- Closes part of an elevator column's face and frames a hinged window. Buckets are watched, fitted and removed through it.
- Datum: heights from the floor, y from the column's middle toward the hinges.
- Column flanges: y 230 to 260 on both sides. M5 threads at y ±243, five a side, evenly from 737 to 2,090 high.
- Covers above and below end at 2,117 and 711.
- Window: 6 mm thick, 4.3 kg, lying on the panel from y -235 to 225 and from 720 to 2,010 high
- Two hinges, M5 into the flange at y 243: 1,010, 1,040, 1,635 and 1,665 high; pin at y 228
- Two latch tongues, at 1,000 and 1,730 high, reach y -223 and grip 7 mm behind the window's outer face.
- A bucket is 403 wide and must pass through. Moving buckets stay 77 mm behind the flanges' face.
- Dry food plant, 200 a year

What sets this panel is the bucket that must pass through it. The opening is 430 wide, 13 mm more than the bucket on each side, and 1,050 high. The window overlaps it by at least 10 mm all round, and each latch tongue gets 8 mm of sheet to hold.

I use 1 mm stainless 304, laser-cut and bent. With the 6 mm window it makes up the latches' 7 mm grip. The edges are deburred, because hands go through the opening.

Thin sheet is enough because the hinges don't hang on it. Their screws pass through 5.5 mm holes into the column's flange.

The panel is 520 wide and 1,403 high, 2 mm short of the cover above and 1 mm short of the one below. Its top and bottom edges cross the column without a flange behind them, so each is turned in 15 mm for stiffness. The lips clear the side flanges by 5 mm.

CAD program (CadQuery, mm):

```python
"""Window panel."""

import cadquery as cq

FRONT, REAR = -1, 1
SIDES = (FRONT, REAR)
CLEAR = {4: 4.5, 5: 5.5, 6: 6.6, 8: 9, 10: 11, 12: 13, 14: 15, 16: 17}
HALF = 260
COVER_T = 1
FLANGE, SCREW_Y, SCREW_MARGIN = 30, 243, 25
HOOD_TOP = 710
RETURN, RETURN_HALF = 15, HALF - FLANGE - 5  # a cover's free end is turned in between the flanges
PANEL_TOP = 2115
OPENING_HALF, OPENING_ZS, OPENING_R = 215, (845, 1895), 10
HINGE_ZS = (1025, 1650)
HINGE_SCREWS = 30


def pair(pitch):
    return [s * pitch / 2 for s in (-1, 1)]


def seam(start, end, count):
    """Screw places on both sides' flanges, along an edge."""
    first, last = start - SCREW_MARGIN, end + SCREW_MARGIN
    spots = [first + (last - first) * k / (count - 1) for k in range(count)]
    return [(side * SCREW_Y, spot) for spot in spots for side in SIDES]


HINGE_FRAME_SCREWS = [(SCREW_Y, z + dz - PANEL_TOP) for z in HINGE_ZS for dz in pair(HINGE_SCREWS)]


def make_cover(length, count):
    """Its origin is the middle of its top edge, 2,115 above the floor, on the face that lies on the flanges; x points out of the column."""
    bend = 2 * COVER_T  # outer radius
    outside = (
        cq.Workplane("XY")
        .box(RETURN + COVER_T, 2 * RETURN_HALF, length)
        .translate(((COVER_T - RETURN) / 2, 0, -length / 2))
        .edges("|Y and >X")
        .fillet(bend)
    )
    inside = (
        cq.Workplane("XY")
        .box(RETURN, 2 * RETURN_HALF, length - 2 * COVER_T)
        .translate((-RETURN / 2, 0, -length / 2))
        .edges("|Y and >X")
        .fillet(bend - COVER_T)
    )
    sheet = (
        cq.Workplane("XY")
        .box(COVER_T, 2 * HALF, length - 2 * bend)
        .translate((COVER_T / 2, 0, -length / 2))
    )
    screws = (
        cq.Workplane("YZ")
        .pushPoints(seam(0, -length, count))
        .circle(CLEAR[5] / 2)
        .extrude(COVER_T)
    )
    return outside.cut(inside).union(sheet).cut(screws)


bottom, top = OPENING_ZS
opening = (
    cq.Workplane("YZ")
    .center(0, (bottom + top) / 2 - PANEL_TOP)
    .rect(2 * OPENING_HALF, top - bottom)
    .extrude(COVER_T)
    .edges("|X")
    .fillet(OPENING_R)
)
hinge_holes = (
    cq.Workplane("YZ")
    .pushPoints(HINGE_FRAME_SCREWS)
    .circle(CLEAR[5] / 2)
    .extrude(COVER_T)
)
panel = make_cover(PANEL_TOP - (HOOD_TOP + 2), 5).cut(opening).cut(hinge_holes)

result = panel
```
